Three PTFE packing rings seal a resin pump's shaft. A gland nut squeezes them, and this piece carries the nut's push down to the rings.

Requirements:
- The housing bore is 20 mm and holds the rings. With new packing, their upper face lies 7.8 mm below the end of the full bore.
- The nut's flat floor is 16.8 mm above the rings. It has a 13 mm hole and bears out to 28.5 mm.
- An 11.97 mm ground shaft turns through the middle at up to 205 rpm, and must not be touched.
- The nut can be drawn up 3 mm further as the rings wear.
- Push up to 650 N, spread evenly over the rings.
- Resin may seep past, and the piece must come out for cleaning.
- 240 a year.

This is a plain sleeve, and its clearances do the work. The outside is 19.9 mm, so the housing guides it with 0.05 mm of play a side. The bore is 12.5 mm, which leaves 0.26 mm a side round the shaft. Even pushed hard over, it stays off the ground surface.

A length of 16.8 mm fills the gap between new rings and the nut's floor. It starts with 7.8 mm of guidance in the full bore and goes deeper as the packing wears, so it gets steadier with age.

Both ends are square, to load the rings evenly. Inside the chamfer the nut bears on 148 mm², so 650 N gives 4.4 MPa. Small outer chamfers of 0.5 mm help it into the bore without catching.

I turn it from 303 bar, which cuts cleanly and resists resin and solvent. It needs no hardening, because nothing runs on it.

CAD program (CadQuery, mm):

```python
"""Packing follower."""

import cadquery as cq

LEAD_IN = 0.5
PACKING = (12, 20, 4.4)
FOLLOWER_L = 16.8

follower = (
    cq.Workplane("XY")
    .circle((PACKING[1] - 0.1) / 2)
    .extrude(FOLLOWER_L)
    .edges("%CIRCLE")
    .chamfer(LEAD_IN)
    .faces(">Z")
    .workplane()
    .hole(12.5)
)

result = follower
```
